Two 3.5 mm cables, side by side at 3.6 mm pitch, run under the 3 mm roof of a robot arm's cover and must be held at three places so that they can't creep or sag as the arm moves. The roof has a countersunk M3 hole at each place, and from its centre the middle of the pair lies 7.5 mm to one side, with a rib of the cover beyond it at 11.2 mm; a carriage passes 9.5 mm below the roof. From the rib a flange runs in under the cables, 3.8 mm below the roof; it is cut away over 18 mm at each hole, to make room for the holder. Elsewhere in the robot the same pair is clamped at four places with the same 7.5 mm between screw and cables, and these keepers come to 900 a year.

The holder hangs from the roof by one screw and presses the cables up against it. A hook-shaped section does this, and since the robot's four other clamps have the same reach, one extruded 6063 bar can supply all seven. I saw 8 mm lengths, drill and tap them in a jig, tumble and anodise them.

The hook leaves 3.1 mm for the 3.5 mm cables, so each is squeezed by 0.4 mm: enough to grip without cutting the jacket. Its toe ends 11.1 mm from the screw, just inside the rib, which also keeps the keeper from turning as it is tightened. That leaves only 0.1 mm, and an extruded section can be 0.2 mm out across its width, so the drilling jig must locate each piece by its toe, not by its heel.

On the other side a heel, 4.2 mm long, bears on the roof and balances the hook. The section is 6 mm high, which leaves the carriage 3.5 mm. The M3 thread runs right through that height, so a screw from outside the cover finds ample hold and no nut is needed in a place that fingers barely reach.

The model, in CadQuery:

```python
"""Cable keeper. The clamp's section, tapped for a screw that comes through the arm's cover.
Drawn upside down: the face that bears on the roof lies on z = 0, and z runs down from the roof."""

import cadquery as cq

DIE_R = 0.4
CABLE_D, CABLE_PITCH = 3.5, 3.6
CLAMP_L, CLAMP_H, CLAMP_REACH, CLAMP_HEEL, CABLE_SQUEEZE = 8, 6, 7.5, 4.2, 0.4


def cable_clamp_outline():
    """Its screw stands at the origin; two cables run along x, squeezed under its hook."""
    heel, toe, grip = CLAMP_REACH - CABLE_PITCH, CLAMP_REACH + CABLE_PITCH, CABLE_D - CABLE_SQUEEZE
    return [(-CLAMP_HEEL, 0), (heel, 0), (heel, grip), (toe, grip), (toe, CLAMP_H), (-CLAMP_HEEL, CLAMP_H)]


KEEPER_SCREW = 3

keeper = (
    cq.Workplane("YZ")
    .polyline(cable_clamp_outline())
    .close()
    .extrude(CLAMP_L / 2, both=True)
    .edges("|X")
    .fillet(DIE_R)
    .faces("<Z")
    .workplane(origin=(0, 0, 0))
    .hole(KEEPER_SCREW)
)

result = keeper
```
